On the right side of a printer's carriage, two toothed belts end and must be held so that an owner can refit them. Datum: the axis of an M3 threaded insert in the carriage; y outward along the travel, z up, x out from the face on which the belts lie.

- Belts: 6 mm wide, 2 mm pitch, 1.38 mm thick, arriving from +y at z 5.5 and 16.1, give or take 1 mm
- Insert's face at x 0.8; a bar between the belts, z 9.4 to 11.9, also at x 0.8
- Lugs at y -3.5 and +3.5 beside the insert, 1.8 mm high; a third, as high, at y +3.5 above the upper belt, z 19.7 to 23.7
- Boss for the printer's board, 7.2 mm in diameter, at y -7.7, z 10, out to x 4.8; the part must clear it
- Pocket in the carriage above: z 24.6 to 27.5, y -2.85 to 1.05, x 1.1 to 3.4
- Nothing beyond y 4.5, where the carriage meets its stop
- Pull: 60 N for both belts together, toward +y
- 50 °C; 500 a year

One screw has to hold two belts, so the other end hooks in. A tongue goes into the carriage's pocket, the part swings shut, and an M3 screw closes the foot on the insert. The lugs beside the foot and the pocket share the pull.

The ribbed plate stands 1.25 mm from the belt face, so each 1.38 mm belt is pinched by 0.13 mm. Three ribs at 2 mm pitch engage its teeth. The belt then folds round the plate's rounded inner edge, and its tail slides edgeways into a 1.4 mm slot with four more ribs. To slip, the belt would have to drag round the fold as well. The plate is 2.15 mm thick, and a front plate keeps the tail in.

Sintered PA12 forms ribs, slot and tongue in one piece without tooling. Its usual 0.3 mm of play suits the pocket, but the tongue has none toward the front, so the upper belt stays pinched.

The part in FreeCAD (millimetres):

```python
"""Right retainer. Three ribs pinch each belt on the carriage; its end folds round the plate and is slid edgeways onto four more, behind the front plate.

Drawn in the carriage's place: the insert's axis is at y 19.7, z 21.3, and the face that the belts lie on at x 6.2.
"""

import FreeCAD as App
import Part
from FreeCAD import Vector

M3_CLEAR = 3.3
M3_SINK = 5.8
SINTER_PLAY = 0.3  # across a fit that stays as sintered
EDGE_R = 0.6
CARRIAGE_W = 48.4
SIDE = CARRIAGE_W / 2
BACK_X = 6.2  # the face that the belts lie on
BOARD_BOSS = (12, 31.3)
BOARD_BOSS_D = 7.2
RETAINER_Y, RETAINER_W, RETAINER_Z = 19.7, 6.6, (18.3, 45.6)
RETAINER_SCREW_Z = 21.3
RETAINER_SEAT_X = 7
BELT_WAYS = ((24.1, 30.5), (34.3, 40.7))
BELT_T, BELT_PINCH, TAIL_SLOT_W, RETAINER_T = 1.38, 0.13, 1.4, 2.15
RETAINER_BACK_X = (BACK_X + BELT_T - BELT_PINCH, BACK_X + BELT_T - BELT_PINCH + RETAINER_T)
RETAINER_FRONT_X = (RETAINER_BACK_X[1] + TAIL_SLOT_W, 13.1)
RETAINER_FRONT_Y, RETAINER_FRONT_Z, RETAINER_NOTCH_R = 15.2, (23.2, 40.8), 3.3
TONGUE_Y = (17, 20.6)
TONGUE_TOP = 48.5
TONGUE_TAPER = 0.4
BELT_PITCH, BELT_TOOTH_H, BELT_TOOTH_W, GRIP_TEETH, TAIL_TEETH = 2, 0.65, 0.9, 3, 4
X_DIR = Vector(1, 0, 0)


def slab(x, y, z):
    """A box between these limits."""
    return Part.makeBox(x[1] - x[0], y[1] - y[0], z[1] - z[0], Vector(x[0], y[0], z[0]))


def rib(x, y, bottom, top):
    """An upright rib with round ends, centred on x and y."""
    r = BELT_TOOTH_W / 2
    half = BELT_TOOTH_H - r
    a, b = Vector(x - half, y - r, bottom), Vector(x + half, y - r, bottom)
    c, d = Vector(x + half, y + r, bottom), Vector(x - half, y + r, bottom)
    outline = Part.Wire([
        Part.LineSegment(a, b).toShape(),
        Part.Arc(b, Vector(x + BELT_TOOTH_H, y, bottom), c).toShape(),
        Part.LineSegment(c, d).toShape(),
        Part.Arc(d, Vector(x - BELT_TOOTH_H, y, bottom), a).toShape(),
    ])
    return Part.Face(outline).extrude(Vector(0, 0, top - bottom))


edges_y = (RETAINER_Y - RETAINER_W / 2, RETAINER_Y + RETAINER_W / 2)
(back_x, face_x), (lower, upper) = RETAINER_BACK_X, BELT_WAYS
last_rib_y = RETAINER_Y + (GRIP_TEETH - 1) * BELT_PITCH

# The front plate, notched for the screw, the tongue and the board's boss
front = slab(RETAINER_FRONT_X, (RETAINER_FRONT_Y, SIDE), RETAINER_FRONT_Z)
front = front.makeFillet(EDGE_R, [e for e in front.Edges if e.BoundBox.XLength > 1])
for y, z, r in (
    (RETAINER_Y, RETAINER_SCREW_Z, RETAINER_NOTCH_R),
    (RETAINER_Y, RETAINER_FRONT_Z[1] + 2, RETAINER_NOTCH_R),
    (*BOARD_BOSS, BOARD_BOSS_D / 2 + EDGE_R),
):
    front = front.cut(Part.makeCylinder(r, RETAINER_FRONT_X[1] - RETAINER_FRONT_X[0] + 2, Vector(RETAINER_FRONT_X[0] - 1, y, z), X_DIR))

# The ribbed plate; its inner edge is set back and rounded for the belts' folds
plates = []
for bottom, top in (lower, (upper[0], RETAINER_Z[1])):
    plate = slab(RETAINER_BACK_X, (TONGUE_Y[0], SIDE), (bottom, top))
    inner_edges = [e for e in plate.Edges if e.BoundBox.ZLength > 1 and e.CenterOfMass.y < TONGUE_Y[0] + 0.1]
    plate = plate.makeFillet(EDGE_R, inner_edges)
    ribs = [rib(x, last_rib_y - k * BELT_PITCH, bottom, top) for x, count in ((back_x, GRIP_TEETH), (face_x, TAIL_TEETH)) for k in range(count)]
    plates.append(plate.multiFuse(ribs).removeSplitter())
lower_plate, upper_plate = plates
upper_plate = upper_plate.cut(slab((BACK_X, RETAINER_FRONT_X[0]), (edges_y[1], SIDE), (upper[1], RETAINER_Z[1])))
upper_plate = upper_plate.cut(slab((face_x, RETAINER_FRONT_X[0]), edges_y, (upper[1], RETAINER_Z[1])))

# Foot, bridge and tongue
foot = slab((RETAINER_SEAT_X, face_x), edges_y, (RETAINER_Z[0], lower[0]))
bridge = slab((RETAINER_SEAT_X, RETAINER_FRONT_X[0]), (edges_y[0], SIDE), (lower[1], upper[0]))
tongue_outline = [
    Vector(x, TONGUE_Y[0], z)
    for x, z in (
        (back_x, RETAINER_Z[1]),
        (face_x, RETAINER_Z[1]),
        (face_x, TONGUE_TOP - 2 * TONGUE_TAPER),
        (face_x - TONGUE_TAPER, TONGUE_TOP),
        (back_x + TONGUE_TAPER, TONGUE_TOP),
    )
]
tongue = Part.Face(Part.makePolygon(tongue_outline + tongue_outline[:1])).extrude(Vector(0, TONGUE_Y[1] - TONGUE_Y[0], 0))

retainer = bridge.multiFuse([front, lower_plate, upper_plate, foot, tongue]).removeSplitter()
retainer = retainer.cut(Part.makeCylinder(M3_CLEAR / 2, face_x - RETAINER_SEAT_X, Vector(RETAINER_SEAT_X, RETAINER_Y, RETAINER_SCREW_Z), X_DIR))
retainer = retainer.cut(Part.makeCylinder((M3_SINK + SINTER_PLAY) / 2, TAIL_SLOT_W, Vector(face_x, RETAINER_Y, RETAINER_SCREW_Z), X_DIR))

result = retainer.removeSplitter()
Part.show(result)
```
